Two of these, closed face to face, form a hollow panel that cools transformer oil by natural flow. The panel stands upright in air. Datum: panel centre, x along its height, y across.

- Header pipes, 88.9 mm outside and up to 1% oversize, cross the panel squarely at x = ±1,250, y = 0. Each has a slot facing the panel, 7 mm wide and 71 mm long at the pipe's surface.
- Rods of 8 mm cross the edges, with their axes at y = ±260.1. On the +y edge they lie at x = ±355 and ±1,190; on the -y edge at x = ±445 and ±1,190.
- Panels repeat every 40 mm and need at least 25 mm of air between them.
- Oil must drain to the lower slot and air must rise to the upper one.
- Working pressure 0.1 MPa, test 0.2 MPa.
- At most 14 kg each.
- 132,000 a year.

At 132,000 a year this is a pressing, and I make it symmetrical end to end so that one tool serves both halves. DC01 draws well and welds easily.

Sheet of 1.2 mm gives about 12.7 kg; 1.5 mm would give nearly 16 kg, over the limit. I estimate that a duct balloons at 0.26 MPa. At 1.0 mm that falls with thickness squared to 0.18 MPa, under the test.

Seven ducts run up the panel at 72 mm pitch, up to 4.5 mm deep in this half, with 11 mm flat lands between them for spot welds. The closed panel is 11.4 mm thick, which leaves 28.6 mm of air. Cross chambers join the ducts at both ends, and the ends slope 10 degrees towards the slots.

The mouths are 90 mm in diameter to accept an oversize pipe. The rim is at least 10 mm wide, so 6 mm stays flat behind each half-round rod seat for a seam weld.

The part in FreeCAD (millimetres):

```python
"""Half-shell."""

from math import cos, radians, sin, tan

import FreeCAD as App
import Part
from FreeCAD import Vector

CENTRES, WIDTH = 2500, 520
SHEET = 1.2  # cold-rolled drawing steel
SHOULDER = 10  # degrees; leads air to the top header's slots, and oil to the bottom one's
RIM, CORNER_R = 10, 3
MOUTH_D = 90  # seats a pipe that is 1% oversize
DUCTS, DUCT_PITCH, FLUTE_LENGTH = 7, 72, 2340
FLUTE_W, WING_W, WING_OFFSET = 26, 23, 19  # widths at the foot
FLUTE_H, WING_H, FLANK = 4.5, 4, 28  # inside depths and the flanks' slope in degrees
CHAMBER_R = 15
CORNER_X = CENTRES / 2 - WIDTH / 2 * tan(radians(SHOULDER))
PIPE_D = 88.9
ROD_D = 8
CORNER_ROD_X, MIDDLE_X = 1190, 400
ROD_STAGGER = 45  # middle rods lie this far inside MIDDLE_X on the +y edge, and outside it on the -y edge
SIDES = (1, -1)
ROD_SEATS = [(s * x, edge * WIDTH / 2)
             for edge in SIDES for x in (MIDDLE_X - edge * ROD_STAGGER, CORNER_ROD_X) for s in SIDES]


def chamber_outline(inset, z):
    """The outline of the chamber at the +x end, moved inwards by inset."""
    r = CHAMBER_R - inset
    tip_x = CENTRES / 2 - (RIM + CHAMBER_R) / cos(radians(SHOULDER))
    corner_y = WIDTH / 2 - RIM - CHAMBER_R
    corner_x = tip_x - corner_y * tan(radians(SHOULDER))
    inner_x = FLUTE_LENGTH / 2 + inset

    start = last = Vector(inner_x, -corner_y - r, z)
    edges = []
    for x, y, a1, a2 in ((corner_x, -corner_y, -90, -SHOULDER),
                         (tip_x, 0, -SHOULDER, SHOULDER),
                         (corner_x, corner_y, SHOULDER, 90)):
        p1, p2, p3 = [Vector(x + r * cos(radians(a)), y + r * sin(radians(a)), z)
                      for a in (a1, (a1 + a2) / 2, a2)]
        edges += [Part.LineSegment(last, p1).toShape(), Part.Arc(p1, p2, p3).toShape()]
        last = p3
    end = Vector(inner_x, corner_y + r, z)
    edges += [Part.LineSegment(last, end).toShape(), Part.LineSegment(end, start).toShape()]
    return Part.Wire(edges)


def relief(skin, base=60, margin=20):
    """A block whose top is the half-shell's oil side (skin 0) or its air side (skin SHEET)."""
    spread = skin * tan(radians(FLANK / 2))  # piece and tool are drawn without their creases' R3
    length, width = CENTRES + 2 * margin, WIDTH + 2 * margin
    block = Part.makeBox(length, width, base + skin, Vector(-length / 2, -width / 2, -base))

    # A cross chamber at each end
    chamber = Part.makeLoft([chamber_outline(-spread, skin),
                             chamber_outline(FLUTE_H / tan(radians(FLANK)) - spread, skin + FLUTE_H)],
                            True, True)
    forms = [chamber, chamber.rotated(Vector(0, 0, 0), Vector(0, 0, 1), 180)]

    # Ducts: a middle flute and two wings each, with lands between them for the spot welds
    end_x = FLUTE_LENGTH / 2 + CHAMBER_R
    for i in range(DUCTS):
        duct_y = (i - (DUCTS - 1) / 2) * DUCT_PITCH
        for y, width, height in ((0, FLUTE_W, FLUTE_H), (-WING_OFFSET, WING_W, WING_H), (WING_OFFSET, WING_W, WING_H)):
            foot = width / 2 + spread
            crest = foot - height / tan(radians(FLANK))
            profile = Part.makePolygon([Vector(-end_x, duct_y + y + dy, skin + dz)
                                        for dy, dz in ((-foot, 0), (foot, 0), (crest, height),
                                                       (-crest, height), (-foot, 0))])
            forms.append(Part.Face(profile).extrude(Vector(2 * end_x, 0, 0)))
    return block.multiFuse(forms).removeSplitter()


oil_side, air_side = relief(0), relief(SHEET)

bottom, depth = -2 * FLUTE_H, 4 * FLUTE_H
outline = Part.makePolygon([Vector(x, y, bottom) for x, y in (
    (CENTRES / 2, 0), (CORNER_X, WIDTH / 2), (-CORNER_X, WIDTH / 2),
    (-CENTRES / 2, 0), (-CORNER_X, -WIDTH / 2), (CORNER_X, -WIDTH / 2), (CENTRES / 2, 0))])
trim = Part.Face(outline).extrude(Vector(0, 0, depth))
trim = trim.makeFillet(CORNER_R, [e for e in trim.Edges if abs(e.CenterOfMass.z) < 1])  # upright edges

mouth_x = (CENTRES - PIPE_D + MOUTH_D) / 2  # mouths; the headers sit on their floors
holes = [Part.makeCylinder(MOUTH_D / 2, depth, Vector(s * mouth_x, 0, bottom)) for s in SIDES]
holes += [Part.makeCylinder(ROD_D / 2, depth, Vector(x, y, bottom)) for x, y in ROD_SEATS]
trim = trim.cut(holes)

shell = trim.common(air_side).cut(oil_side).removeSplitter()

result = shell
Part.show(result)
```
